This link joins a robot's shoulder gear to its elbow gear; both sit behind it.

- Datum: the shoulder axis on the gears' common output plane. The elbow axis is parallel, 640 mm away; angles run anticlockwise from the shoulder-to-elbow line.
- Shoulder output: 150 mm spigot, twelve M10 in three groups 120° apart, each at radius 57 mm (0°, ±17.5°) and 38 mm (0°).
- Elbow output: 112 mm spigot, six M12 in two lengthwise rows 68 mm apart, pitch 25 mm.
- Peak torque: 1,700 N·m at the shoulder, 730 at the elbow.
- A 28 mm conduit and a 26 mm cable run between the axes, sheltered. Two saddles, 76 by 27 by 12.7 mm, clamp them to the wall away from the gears, each by two M6 64 mm apart. They sit 98 and 566 mm along the shoulder-to-elbow line, centred 16 and 12 mm to its anticlockwise side.
- Shoulder stop pads, 21 to 46 mm gearward, meet the link at radii 119 to 139 mm, 38 mm inside the lines at −12° and 33°.
- An elbow stop block, 44 by 24 mm, sits 19 mm gearward, 112 mm from the elbow axis at 176°, its length across the radius. Two M8, 22 mm apart in 14 mm shear sleeves, hold it.
- Each gear is greased through an M10 port on its axis, sealed at the output plane by a 14 by 2 mm O-ring.
- 6 mm pins from the gear side zero the joints: the shoulder's 126 mm along the shoulder-to-elbow line and 4 mm to its clockwise side, the elbow's 106 mm from the elbow axis at 200°.
- 400 yearly.

A hollow link gives stiffness and shelters the cables, and at 400 a year a sand casting with one core makes it cheaply. Ductile iron is stiff and tolerates blows at the stops.

Each gear bolts to a 15 mm floor. On the side away from the gears lie open recesses, 152 and 120 mm across, through which the screws are driven and the cables enter.

Between the hubs the link narrows to about 118 by 74 mm, with walls of roughly 8 mm at its two edges. Taken as a square-cornered box, its section modulus is 93,000 mm³, so the full shoulder torque makes 1,700,000 / 93,000 = 18 MPa. The rounded corners raise that somewhat, but stiffness decides the section.

A cast lug near the shoulder meets the pads, and a milled boss near the elbow takes the stop block. Both pilots are cut in one set-up, which keeps the two axes parallel.

CAD program (build123d, mm):

```python
"""Lower arm. x runs from the shoulder axis to the elbow axis, and +y toward the gears; the brief's datum, their output plane, is y = -77. Angles run from x toward z."""

import functools
import math
from bisect import bisect
from collections import namedtuple
from itertools import accumulate
from build123d import *

ARM_LENGTH = 640
LIMITS = {"J1": (-170, 170), "J2": (-90, 150), "J3": (-98, 72), "J4": (-170, 170), "J5": (-120, 120), "J6": (-360, 360)}  # the joints' ranges in degrees; J2 is the shoulder, J3 the elbow
DRAFT = 2
STOCK = 3
LEAD_IN = 0.5
FACING_R = 10  # the corner that the facing cutter leaves
PITCH = {3: 0.5, 4: 0.7, 5: 0.8, 6: 1, 8: 1.25, 10: 1.5, 12: 1.75, 16: 2}
TAP_DRILL = {3: 2.5, 4: 3.3, 5: 4.2, 6: 5, 8: 6.8, 10: 8.5, 12: 10.2, 16: 14}
CLEAR = {3: 3.4, 4: 4.5, 5: 5.5, 6: 6.6, 8: 9, 10: 11, 12: 13.5, 16: 18}
POINT = math.tan(math.radians(20))  # a 140 degree drill's point, per mm of radius
WAYS = {"+X": (1, 0, 0), "-X": (-1, 0, 0), "+Y": (0, 1, 0), "-Y": (0, -1, 0), "+Z": (0, 0, 1), "-Z": (0, 0, -1)}
CENTRE = [(0, 0)]
Flat = namedtuple("Flat", "name way level u0 u1 v0 v1 depth", defaults=[STOCK])
Seat = namedtuple("Seat", "name way level at d depth fit", defaults=[False])  # level: its floor
Drill = namedtuple("Drill", "name way level at d depth thread ream", defaults=[0, False])  # level: its mouth; thread: the depth that is tapped
Slot = namedtuple("Slot", "name way level start end width depth")  # level: its floor; start and end: the middles of its closed and of its open end
ZERO_D = 6  # each axis is zeroed by a pin or a key of this size across its joint


def polar(r, angle, centre=(0, 0)):
    return (centre[0] + r * math.cos(math.radians(angle)), centre[1] + r * math.sin(math.radians(angle)))


def corners(du, dv, centre=(0, 0)):
    return [(centre[0] + i * du / 2, centre[1] + j * dv / 2) for i, j in ((1, 1), (-1, 1), (-1, -1), (1, -1))]


def moved(at, centre):
    return [(u + centre[0], v + centre[1]) for u, v in at]


def beside(r, angle, by, centre=(0, 0)):
    """The point at r along a radius and so far to its left."""
    return polar(by, angle + 90, polar(r, angle, centre))


def tapped(name, way, level, at, d, thread):
    return Drill(name, way, level, at, d, thread + math.ceil(3 * PITCH[d]), thread)


def tapped_through(name, way, level, at, d, wall):
    return Drill(name, way, level, at, d, wall + 4 * PITCH[d], wall + 2.2 * PITCH[d])


Reducer = namedtuple("Reducer", "rim flange pcd count screw spigot spigot_length body body_top output output_top ratio")
J2_GEAR = Reducer(222, 14, 198, 12, 10, 176, 37, 170, 32, 150, 47, 121)
J3_GEAR = Reducer(159, 14, 145, 16, 6, 130, 21, 130, 32, 112, 45, 121)
ORING_CORD = 2
FACE_GROOVE = 1.5
PORT_RING = 14
PLUG_D = 10
J2_FACE = -30
J2_ZERO = (126, -4)  # on the lower arm
STOP_BLOCK, STOP_PAD_T, STOP_SCREW_PITCH, OVERRUN = (44, 24, 26), 16, 22, 2  # overrun: degrees past the range
SHEAR_SLEEVE, STOP_THREAD = (11, 14, 20), 15  # ISO 13337
PAD_FACE = STOP_BLOCK[0] / 2 + STOP_PAD_T
J2_STOP_ANGLES = (-74, 215)
J2_LUG_R, J2_LUG_Y = (112, 156), -34  # on the lower arm
ARM_PARTING, ARM_FACE, ARM_FLOOR = 90, -68, -92
ARM_ROWS = [(x, z0, z1, 70, out, (4, 6), ARM_PARTING) for x, z0, z1, out in (
    (-88, -88, 88, 122), (20, -86, 88, 133), (90, -68, 88, 143), (165, -53, 88, 148), (245, -42, 88, 150), (330, -34, 88, 150),
    (410, -31, 87, 148), (475, -34, 84, 144), (550, -48, 79, 138), (600, -66, 76, 132), (632, -73, 74, 127), (714, -73, 73, 114))]
ARM_ROOM = [(x, z0, z1, low, out, 3.5, (low + out) / 2) for x, z0, z1, low, out in (
    (50, -26, 56, 97, 133), (100, -42, 70, 96, 135), (165, -44, 79, 78, 136), (245, -34, 80, 77, 135), (330, -26, 80, 77, 135),
    (410, -23, 79, 77, 133), (480, -26, 75, 78, 132), (550, -26, 62, 95, 129), (606, -24, 50, 97, 128))]
ARM_GROOVE = [(x, mid - half, mid + half, low, 170, 2, 160) for x, mid, half, low in (
    (135, 30, 22, 149), (180, 28, 30, 142), (300, 26, 32, 141), (430, 26, 30, 139), (490, 22, 24, 141), (520, 20, 18, 146))]
SHOULDER_RECESS, ELBOW_RECESS = 152, 120
RECESS_GUTTER = (7, 3, 1)  # round each floor, for the cutter to run out in: its width, that of its bottom, its depth
J2_OUTPUT_SCREWS = [polar(r, third + a) for third in (0, 120, 240) for r, a in ((57, -17.5), (57, 0), (57, 17.5), (38, 0))]
J3_OUTPUT_SCREWS = [(u, v) for v in (-34, 34) for u in (-25, 0, 25)]
J3_AT = (ARM_LENGTH, 0)
ARM_CLAMPS, ARM_CLAMP_PITCH = [(98, 16), (566, 12)], 64
ARM_CLAMP_SCREWS = [(x, z + side * ARM_CLAMP_PITCH / 2) for x, z in ARM_CLAMPS for side in (-1, 1)]
ARM_SCREW_Y, ARM_BOSS_Y = {98: -139, 566: -132}, {98: -129, 566: -122}
SADDLE = (76, 27, 12.7)
ARM_TIE_HOLES = [J2_ZERO, (126, 40), (530, -4), (530, 40)]
ARM_FIXTURE = [J2_ZERO, ARM_TIE_HOLES[3], ARM_CLAMP_SCREWS[1]]  # reamed in the inner wall too
J3_STOP_R, J3_STOP_ANGLE, J3_STOP_Y, J3_STOP_BOSS = 112, 176, -58, (30, 50)
J3_ZERO_R, J3_ZERO_ANGLE = 106, 200


def face(way, level, u=0, v=0):
    """The plane that looks along way, at level on that axis and at u, v on the other two."""
    origin = [u, v]
    origin.insert("XYZ".index(way[1]), level)
    return Plane(origin=origin, x_dir=(0, 1, 0) if way[1] == "X" else (1, 0, 0), z_dir=WAYS[way])


def places(way, level, at):
    return [face(way, level, *p).location for p in at]


def outline(points, radii=0, plane=Plane.XY):
    """A polygon, with one corner radius or with one for each corner that names it as a third number."""
    with BuildSketch(plane) as sketch:
        Polygon(*[p[:2] for p in points], align=None)
        for p in points:
            if r := p[2] if len(p) > 2 else radii:
                fillet(sketch.vertices().sort_by_distance((p[0], p[1], 0))[0], r)
    return sketch.sketch


def oblong(u0, u1, v0, v1, r=0):
    return [(u0, v0, r), (u1, v0, r), (u1, v1, r), (u0, v1, r)]


def turned(profile, plane=Plane.XY, mode=Mode.ADD):
    """Revolves (radius, height) points about the plane's normal."""
    half = outline(profile, plane=Plane(plane.origin, x_dir=plane.x_dir, z_dir=-plane.y_dir))
    return revolve(half, Axis(plane.origin, plane.z_dir), mode=mode)


def prism(points, low, high, way="+Z", taper=0, mode=Mode.ADD, radii=0):
    """Extrudes an outline, given on the two other axes, from low to high on the axis of way; it narrows toward high."""
    plane = face({"X": "+X", "Y": "-Y", "Z": "+Z"}[way[1]], low)
    toward = Vector(WAYS["+" + way[1]]) * math.copysign(1, high - low)
    shape = outline(points, radii, plane)
    if not taper:
        return extrude(shape, abs(high - low), dir=toward, mode=mode)
    narrow = inset([(*p[:2], p[2] if len(p) > 2 else radii) for p in points], abs(high - low) * math.tan(math.radians(taper)))
    return loft([shape, outline(narrow, plane=plane).moved(Location(toward * abs(high - low)))], ruled=True, mode=mode)


def inset(points, by):
    """The outline drawn in all round; corner radii stay."""
    turn = math.copysign(1, sum(a[0] * b[1] - a[1] * b[0] for a, b in zip(points, points[1:] + points[:1])))
    drawn = []
    for before, p, after in zip(points[-1:] + points[:-1], points, points[1:] + points[:1]):
        a, b = [Vector(q[1] - r[1], r[0] - q[0]).normalized() * turn for q, r in ((before, p), (p, after))]
        shift = (a + b) * (by / (1 + a.dot(b)))
        drawn.append((p[0] + shift.X, p[1] + shift.Y, *p[2:]))
    return drawn


def key(start, end, width, low, high, way="+Z", mode=Mode.ADD):
    """A bar with round ends about start and end."""
    with BuildSketch(face({"X": "+X", "Y": "-Y", "Z": "+Z"}[way[1]], low)) as bar:
        SlotCenterPoint((Vector(start) + Vector(end)) / 2, end, width)
    extrude(bar.sketch, abs(high - low), dir=Vector(WAYS["+" + way[1]]) * math.copysign(1, high - low), mode=mode)


def cutter(cut):
    """The room that a seat or a drilled hole takes, about its own axis."""
    r = cut.d / 2
    if isinstance(cut, Seat):
        mouth = [(r, cut.depth - LEAD_IN), (r + LEAD_IN, cut.depth), (r + LEAD_IN, cut.depth + 0.2)] if cut.fit else [(r, cut.depth + 0.2)]
        profile = [(0, 0), (r, 0), *mouth, (0, cut.depth + 0.2)]
    elif cut.thread:
        core = TAP_DRILL[cut.d] / 2
        profile = [(0, 0.2), (r, 0.2), (r, -cut.thread), (core, -cut.thread), (core, -cut.depth), (0, -cut.depth - core * POINT)]
    else:
        profile = [(0, 0.2), (r, 0.2), (r, -cut.depth), (0, -cut.depth - r * POINT)]
    return turned(profile, mode=Mode.PRIVATE)


def machine(cuts):
    """Takes the faces, seats and holes of a list off the part in hand."""
    for cut in cuts:
        if isinstance(cut, Flat):
            prism(oblong(cut.u0, cut.u1, cut.v0, cut.v1, FACING_R), cut.level, cut.level + sum(WAYS[cut.way]) * (cut.depth + 0.2), cut.way, mode=Mode.SUBTRACT)
        elif isinstance(cut, Slot):
            key(cut.start, cut.end, cut.width, cut.level, cut.level + sum(WAYS[cut.way]) * (cut.depth + 0.2), cut.way, Mode.SUBTRACT)
        else:
            tool = cutter(cut)
            with Locations(*places(cut.way, cut.level, cut.at)):
                add(tool, mode=Mode.SUBTRACT)


def section(x, y0, y1, z0, z1, n, mid, slope, side):
    """The outline across X at x: y0 to y1 wide at height mid, z0 to z1 high. n: 2 an ellipse, 3 full, 6 nearly square; (above, below) if they differ. Both halves lean in from mid by slope, the draft."""
    y, half, edges = (y0 + y1) / 2, (y1 - y0) / 2, []
    for high, power in zip((z1 - mid, z0 - mid), n if isinstance(n, tuple) else (n, n)):
        if abs(high) < 1e-6:
            edges.append(Edge.make_line((x, y1, mid), (x, y0, mid)))
            continue
        lean = min(slope * abs(high), 0.6 * half)
        turns = [k * math.pi / 400 for k in range(401)]
        rise = [abs(math.sin(t)) ** (2 / power) if 0 < k < 400 else 0 for k, t in enumerate(turns)]
        fine = [Vector(x, y + (half - lean * r) * math.copysign(abs(math.cos(t)) ** (2 / power), math.cos(t)), mid + high * r) for t, r in zip(turns, rise)]
        run = [0, *accumulate((b - a).length for a, b in zip(fine, fine[1:]))]
        spots = [(bisect(run, s := run[-1] * k / 12) - 1, s) for k in range(1, 12)]
        points = [fine[0], *(fine[i] + (fine[i + 1] - fine[i]) * ((s - run[i]) / (run[i + 1] - run[i])) for i, s in spots), fine[-1]]
        ways = [Vector(0, -lean, way * high).normalized() * (run[-1] / 12) for way in (1, -1)]
        edges.append(Edge.make_spline(points, ways, parameters=list(range(13)), scale=False))
    return Wire([edges[side < 0], Edge.make_line((x, y0, mid), (x, y1, mid))] if side else edges)


def rounded(s, depth, how):
    """Rows that close the end s over depth: a "dome", a barrel about "y" or "z" (which narrows at its tip, for draft), or "flat" with an edge of that radius."""
    x, y0, y1, z0, z1, n, mid = s
    y, out = (y0 + y1) / 2, []
    for f in (0.12, 0.2, 0.3, 0.4, 0.5, 0.6, 0.7, 0.8, 0.87, 0.93, 0.97, 0.99, 1):
        fy, fz = {"dome": (f, f), "y": (1, f), "z": (f, 1 - (1 - f) ** 4 * 1.3), "flat": (1, 1)}[how]
        edge = abs(depth) * (1 - f) * (how == "flat")
        out.append((x + depth * (1 - math.sqrt(1 - f * f)), y + (y0 - y) * fy + edge, y + (y1 - y) * fy - edge, mid + (z0 - mid) * fz + edge, mid + (z1 - mid) * fz - edge, n, mid))
    return out


def even(rows):
    """Rows at even steps, on curves that pass through the given ones and never overshoot them: a loft through uneven sections bulges."""
    flat = [(*r[:5], *(r[5] if isinstance(r[5], tuple) else (r[5], r[5])), r[6]) for r in rows]
    steps = [math.hypot(b[0] - a[0], max(abs(v - u) for u, v in zip(a[1:5], b[1:5]))) for a, b in zip(flat, flat[1:])]
    rates = [[(v - u) / h for u, v in zip(a, b)] for a, b, h in zip(flat, flat[1:], steps)]
    slopes = [rates[0], *([2 * p * q / (p + q) if p * q > 0 else 0 for p, q in zip(a, b)] for a, b in zip(rates, rates[1:])), rates[-1]]
    out, count = [], min(max(round(sum(steps) / 15), 20), 40)
    for i in range(count):
        s, k = i * sum(steps) / (count - 1), 0
        while k < len(steps) - 1 and s > steps[k]:
            s, k = s - steps[k], k + 1
        t, h = s / steps[k], steps[k]
        r = [(1 + 2 * t) * (1 - t) ** 2 * a + t * (1 - t) ** 2 * h * p + t * t * (3 - 2 * t) * b + t * t * (t - 1) * h * q for a, b, p, q in zip(flat[k], flat[k + 1], slopes[k], slopes[k + 1])]
        out.append((*r[:5], (r[5], r[6]), r[7]))
    return out


def laid(rows, wall, start, end, past):
    rows = [(*r[:5], r[5] if len(r) > 5 else 2.5, r[6] if len(r) > 6 else (r[3] + r[4]) / 2) for r in rows]
    if wall:
        slope = lambda k, i: (rows[min(k + 1, len(rows) - 1)][i] - rows[max(k - 1, 0)][i]) / (rows[min(k + 1, len(rows) - 1)][0] - rows[max(k - 1, 0)][0])
        rows = [(r[0], *(r[i] + wall * math.hypot(1, slope(k, i)) * (1 if i % 2 else -1) for i in range(1, 5)), *r[5:]) for k, r in enumerate(rows)]
    for way, how in ((1, start), (-1, end)):
        first, rest = (rows[0], rows[1:]) if way > 0 else (rows[-1], rows[-2::-1])
        first = (first[0] + way * (wall if how else -past * bool(wall)), *first[1:])
        rows = ((rounded(first, way * max(how[0] - wall, 1), how[1]) if how else [first]) + rest)[::way]
    return even(rows)


def read_off(table, x):
    """A number as it is, or the value at x in a table of (x, value)."""
    if not isinstance(table, list):
        return table
    k = min(max(bisect([row[0] for row in table], x), 1), len(table) - 1)
    (x0, a), (x1, b) = table[k - 1:k + 1]
    return a + (b - a) * min(max((x - x0) / (x1 - x0), 0), 1)


def body(rows, wall=0.0, start=None, end=None, side=0, past=1.0, draft=1.5, at=Plane.XY):
    """A smooth solid along X through rows (x, y0, y1, z0, z1, n, mid); n and mid may be left off; mid = z0 (a flat bottom) is for solid bodies with square or dome ends only.
    start, end: (depth, "dome", "y", "z" or "flat") closes that end inside the first or last x, round or with an edge radius, and the next row lies further in than depth; None cuts it square and leaves it open.
    With wall: the room inside, which runs past an open end. side: 1 or -1 gives only what lies above or below mid; a room then reaches 1 past it, so that a half shell is the one less the other. at: where X, Y and Z lie. draft: degrees, or a table of them along x."""
    rows = [(*r[:6], r[6] - side * bool(wall)) for r in laid(rows, wall, start, end, past)]
    near = [(rows[max(k - 1, 0)], rows[min(k + 1, len(rows) - 1)]) for k in range(len(rows))]
    steep = [min(math.hypot(1, max(abs(b[1] - a[1]), abs(b[2] - a[2])) / (b[0] - a[0])), 4) for a, b in near]
    return Solid.make_loft([at * section(*r, math.tan(math.radians(read_off(draft, r[0]))) * s, side) for r, s in zip(rows, steep)])


def stop_holes(r, angle, centre):
    return [beside(r, angle, side * STOP_SCREW_PITCH / 2, centre) for side in (-1, 1)]


def stop_cuts(way, level, at):
    """The seats of a stop block's sleeves, and the threads under them."""
    deep = SHEAR_SLEEVE[2] / 2 + 0.5
    return [Seat("shear sleeves", way, level - sum(WAYS[way]) * deep, at, SHEAR_SLEEVE[1], deep), tapped("stop block screws", way, level, at, 8, deep + STOP_THREAD)]


J3_ZERO_AT = polar(J3_ZERO_R, J3_ZERO_ANGLE, J3_AT)
J2_LUG_ANGLES = [angle + limit + side * OVERRUN - 90 for angle, limit, side in zip(J2_STOP_ANGLES, LIMITS["J2"][::-1], (1, -1))]  # forward, backward
J2_LUG = [beside(r, angle, side * (PAD_FACE - 1.5)) for angle, side in zip(J2_LUG_ANGLES, (1, -1)) for r in J2_LUG_R[::side]]


@functools.cache
def lower_arm_outside():
    with BuildPart() as arm:
        add(body(ARM_ROWS, start=(88, "z"), end=(73, "z"), draft=DRAFT, at=Plane.XZ))
        add(body(ARM_GROOVE, at=Plane.XZ), mode=Mode.SUBTRACT)
        for at, r, top in (((0, 0), 84, ARM_FACE), (J3_AT, 68, ARM_FACE), (J3_ZERO_AT, 8, J3_STOP_Y)):
            turned([(0, -ARM_PARTING - 2), (r + 1, -ARM_PARTING - 2), (r, top + STOCK), (0, top + STOCK)], face("+Y", 0, *at))
        prism(J2_LUG, -ARM_PARTING, J2_LUG_Y, "+Y", DRAFT, radii=3)
        wide, long = J3_STOP_BOSS
        pad = [beside(J3_STOP_R + 1 + u, J3_STOP_ANGLE, v, J3_AT) for u, v in corners(wide, long)]
        prism(pad, -ARM_PARTING, J3_STOP_Y + STOCK, "+Y", DRAFT, radii=4)
    return arm.part


@functools.cache
def lower_arm_core():
    wide, flat, deep = RECESS_GUTTER
    with BuildPart() as core:
        add(body(ARM_ROOM, at=Plane.XZ))
        for at, d in (((0, 0), SHOULDER_RECESS), (J3_AT, ELBOW_RECESS)):
            turned([(0, ARM_FLOOR - 2), (d / 2 - wide, ARM_FLOOR - 2), (d / 2 - flat, ARM_FLOOR + deep), (d / 2, ARM_FLOOR + deep), (d / 2, -150), (d / 2 - 3, -185), (0, -185)], face("+Y", 0, *at))
        for (x, z), hub in zip(ARM_CLAMPS, (0, ARM_LENGTH)):  # the saddles slide in from the recesses
            toward, half = math.copysign(1, hub - x), SADDLE[0] / 2 + 3
            prism(oblong(*sorted((x - 12 * toward, hub - 12 * toward)), z - half, z + half, 5), ARM_BOSS_Y[x] - 1.5, ARM_BOSS_Y[x] + SADDLE[1] + 1.5, "+Y")
        for x, z in ARM_CLAMP_SCREWS:
            turned([(0, ARM_BOSS_Y[x]), (6.5, ARM_BOSS_Y[x]), (10, -145), (0, -145)], face("+Y", 0, x, z), Mode.SUBTRACT)
    return core.part


ARM_OUTPUT_Y = J2_FACE - J2_GEAR.output_top
LOWER_ARM_CUTS = [
    Seat("J2 hub face", "+Y", ARM_FACE, CENTRE, 176, STOCK),
    Seat("seat of the J3 stop block", "+Y", J3_STOP_Y, [polar(J3_STOP_R, J3_STOP_ANGLE + 7, J3_AT)], 96, STOCK),
    Seat("J3 hub face", "+Y", ARM_FACE, [J3_AT], 144, STOCK),
    Seat("pilot of the J2 output", "+Y", ARM_OUTPUT_Y, CENTRE, J2_GEAR.output, ARM_FACE - ARM_OUTPUT_Y, fit=True),
    Seat("pilot of the J3 output", "+Y", ARM_OUTPUT_Y, [J3_AT], J3_GEAR.output, ARM_FACE - ARM_OUTPUT_Y, fit=True),
    Drill("J2 output screws", "+Y", ARM_OUTPUT_Y, J2_OUTPUT_SCREWS, CLEAR[10], 18),
    Drill("J3 output screws", "+Y", ARM_OUTPUT_Y, moved(J3_OUTPUT_SCREWS, J3_AT), CLEAR[12], 18),
    Seat("seats of the O-rings", "+Y", ARM_OUTPUT_Y - FACE_GROOVE, [(0, 0), J3_AT], PORT_RING + 2 * ORING_CORD, FACE_GROOVE),
    tapped_through("grease inlets", "+Y", ARM_OUTPUT_Y, [(0, 0), J3_AT], PLUG_D, 17),
    *stop_cuts("+Y", J3_STOP_Y, stop_holes(J3_STOP_R, J3_STOP_ANGLE, J3_AT)),
    Drill("J3 zero", "+Y", J3_STOP_Y, [J3_ZERO_AT], ZERO_D, 14, ream=True),
    Seat("floor of the shoulder recess", "-Y", ARM_FLOOR, CENTRE, SHOULDER_RECESS - 6, 2),
    Seat("floor of the elbow recess", "-Y", ARM_FLOOR, [J3_AT], ELBOW_RECESS - 6, 2),
    *[Seat("seats of the clamp screws", "-Y", y, [p for p in ARM_CLAMP_SCREWS if p[0] == x], 13, 10) for x, y in ARM_SCREW_Y.items()],
    *[Drill("cable clamp holes", "-Y", y, [p for p in ARM_CLAMP_SCREWS if p[0] == x], CLEAR[6], ARM_BOSS_Y[x] - y + 2) for x, y in ARM_SCREW_Y.items()],
    Drill("cable tie holes", "-Y", -148, ARM_TIE_HOLES, 6, 24),
    Drill("fixture holes and J2 zero", "+Y", -70, ARM_FIXTURE, ZERO_D, 30, ream=True),
]

with BuildPart() as arm:
    add(lower_arm_outside())
    add(lower_arm_core(), mode=Mode.SUBTRACT)
    machine(LOWER_ARM_CUTS)

result = arm.part
```
